We need the upper left front corner of a polished wooden radio cabinet, 5,000 a year. It joins the front pillar to the cabinet's thin wrapped shell and carries one end of the dial frame.

Measure x leftwards from the cabinet's middle, y back from the front datum, z up from the table.

- Pillar: flat top at z 215, from y 19 to 37, with two 8 mm dowels at x 160 and 198, y 28, standing 16 mm up.
- Shell: its inside leans inwards 1.5°, passes x 217 at z 192, then turns over on a 27.5 mm radius centred at x 188.2, z 238.5. Its visible edge runs up at y 19 and back at z 259, with a 36 mm radius between.
- Dial frame: fills the bay up to x 143.4. Its ear lies under you, top face at z 192.5, with 2.9 mm wood screws at x 166, y 72 and 108.
- A trim strip rests on you at z 259, from y 119 to 142.

Someone may lift the 9.4 kg set by its top corners: allow 46 N here.

This corner is seen, glued on three sides and screwed from below, so I make it from solid walnut, routed from a planed block and lacquered after gluing. The grain runs from front to back. Dowels and screws then both enter side grain, where they hold best.

The outside follows the shell's inner face, which gives a large glue area. The front takes the shell edge's 36 mm radius, so the two run flush. The top is flat at z 259 and reaches back to y 142 to carry the whole trim strip.

Over the pillar the underside is at z 215. Behind it the block steps down to z 192.5 to meet the ear. The step stands 12 mm behind the pillar, with an 11 mm radius that a cutter leaves easily.

The dowel holes are 17 mm deep, 1 mm more than the dowels need. Even if the two dowels took the 46 N alone, that is 46/(2 × 50) = 0.5 MPa. The screws get 2.1 mm pilots, 15 mm deep.

CAD program (OpenSCAD, mm):

```openscad
// Left shoulder. Here x runs rightwards from the cabinet's middle, so the brief's x values are negative.

$fn = 96;
eps = 0.01;

WIDTH = 454;
DEPTH = 252;
HEIGHT = 272;
FOOT_H = 3;
WALL = 6;
CORNER_R = 33.5;
LEAN = 1.5;
LOW_X = WIDTH / 2 - CORNER_R;
LOW_Z = FOOT_H + CORNER_R;
HIGH_Z = HEIGHT - CORNER_R;
HIGH_X = LOW_X - (HIGH_Z - LOW_Z) * tan(LEAN);
BAY_X = 144;
SEAM_Y = 19;
PILLAR_Z = 215;
SHOULDER_Z = 259;
SHOULDER_R = 36;
PILLAR_BACK = 37;
LIP_BACK = 142;
DOWEL_D = 8;
DOWEL_HOLE = 17;
POST_DOWELS = [for (x = [-198, -160, 160, 198]) [x, 28]];  // between pillars and shoulders
PILOT = 2.1;
PILOT_DEEP = 15;
BEZEL_Z = 190;
BEZEL_T = 2.5;
EAR_X = 166;
EAR_YS = [72, 108];
EAR_SCREWS = [for (s = [-1, 1], y = EAR_YS) [s * EAR_X, y]];

function arc(centre, r, from, to, steps = $fn / 4) = [
    for (i = [0:steps])
        let (a = from + (to - from) * i / steps)
        centre + r * [cos(a), sin(a)]
];

module holes(d, start, end, spots) {
    for (p = spots)
        translate([p[0], p[1], start])
            cylinder(d = d, h = end - start);
}

// The cabinet seen from the front.
module outline(inset = 0) {
    offset(r = CORNER_R - inset)
        polygon([[-LOW_X, LOW_Z], [LOW_X, LOW_Z], [HIGH_X, HIGH_Z], [-HIGH_X, HIGH_Z]]);
}

// The shoulder seen from the side: y across, z up.
module shoulder_profile() {
    foot = BEZEL_Z + BEZEL_T;
    back = PILLAR_BACK + 12;
    r = 11;
    polygon(concat(
        [[SEAM_Y, PILLAR_Z]],
        arc([back - r, PILLAR_Z - r], r, 90, 0),
        [[back, foot], [LIP_BACK, foot], [LIP_BACK, SHOULDER_Z]],
        arc([SEAM_Y + SHOULDER_R, SHOULDER_Z - SHOULDER_R], SHOULDER_R, 90, 180)
    ));
}

side = -1;

module shoulder() {
    difference() {
        intersection() {
            translate([side * (BAY_X + WIDTH) / 2, 0, 0])
                rotate([90, 0, 90])
                    linear_extrude(height = WIDTH - BAY_X, center = true)
                        shoulder_profile();
            translate([0, DEPTH, 0])
                rotate([90, 0, 0])
                    linear_extrude(height = DEPTH)
                        outline(WALL);
        }
        holes(PILOT, BEZEL_Z, BEZEL_Z + BEZEL_T + PILOT_DEEP, EAR_SCREWS);
        holes(DOWEL_D, PILLAR_Z - eps, PILLAR_Z + DOWEL_HOLE, POST_DOWELS);
    }
}

shoulder();
```
